- Seals the joint between the gear housing and top cover of a servo gear motor. Gear oil splashes inside; water is sprayed outside, at 0 to 40 °C.
- Both joint faces are flat and machined. Measured from their motor-side edge, they are 155.5 mm long, 102 mm wide up to 38.5 mm and 89 mm wide from 43.5 mm on.
- The gear room opens 58 mm wide on the centre line, from 11.5 to 147.5 mm. The hollow in the cover's face is 53 mm wide and runs from 14.8 to 148.6 mm.
- Eight M6 bolts pass through, 37 mm to each side of the centre line, at 7, 49.5, 99.5 and 149.5 mm.
- Air that warms by 60 K in the closed housing gains 60/293 = 0.2 bar. It lifts the cover with 0.02 N/mm² × 58 × 136 mm = 158 N.
- No loose strip may hang into the gear room.
- 4,000 a year.

The gasket must keep oil in and spray out between two machined faces, under little pressure. A flat ring of 0.5 mm fibre gasket sheet does that. Fibre sheet is stiff and settles only about 0.05 mm, so the bolts keep their tension.

The outline follows the joint faces, and the 58 × 136 mm window follows the gear room, so no loose strip hangs into the oil. The ring is narrowest at the end away from the motor, 8 mm, and the cover's hollow leaves 6.9 mm of that clamped. The oil's shortest way is at the four middle bolts, 5 mm from the window to the hole, but there the bolts press hardest.

The eight holes measure 6 mm, the same as the bolts' threads, so the bolts themselves hold the gasket in place while the cover is closed.

The thinnest web is 3 mm, between the last pair of holes and the outer edge. A steel-rule die can cut that cleanly, and it makes outline, window and holes in one stroke.

CAD program (build123d, mm):

```python
"""Cover gasket. Y runs away from the motor, and the motor-side edge lies at y = 8.5."""

from build123d import *

GASKET_SHEET = 0.5
RIM_X = 44.5
WIDE_X = 51
WIDE_Y = 52
END_Y = 164
ROOM_X = 29
ROOM_Y = (55, 156)
FRONT_Y = 15
FLANGE = 7.5
COVER_BOLTS = [(x, y) for x in (-37, 37) for y in (15.5, 58, 108, 158)]


def outline(*corners):
    """A face from corners (x, y) or (x, y, radius)."""
    with BuildSketch() as shape:
        Polygon(*[c[:2] for c in corners], align=None)
        for x, y, r in (c for c in corners if len(c) == 3):
            fillet(shape.vertices().sort_by_distance((x, y, 0))[0], r)
    return shape.sketch if shape.face().normal_at().Z > 0 else Sketch([-shape.face()])


def cover_outline():
    right = [(WIDE_X, FLANGE + 1, 2), (WIDE_X, WIDE_Y - 5, 6), (RIM_X, WIDE_Y, 3), (RIM_X, END_Y, 5)]
    return right + [(-x, y, r) for x, y, r in reversed(right)]


COVER_WINDOW = [(-ROOM_X, FRONT_Y + 5, 6), (ROOM_X, FRONT_Y + 5, 6), (ROOM_X, ROOM_Y[1], 6), (-ROOM_X, ROOM_Y[1], 6)]

with BuildPart() as gasket:
    with BuildSketch():
        add(outline(*cover_outline()))
        add(outline(*COVER_WINDOW), mode=Mode.SUBTRACT)
        with Locations(*COVER_BOLTS):
            Circle(3, mode=Mode.SUBTRACT)
    extrude(amount=GASKET_SHEET)

result = gasket.part
```
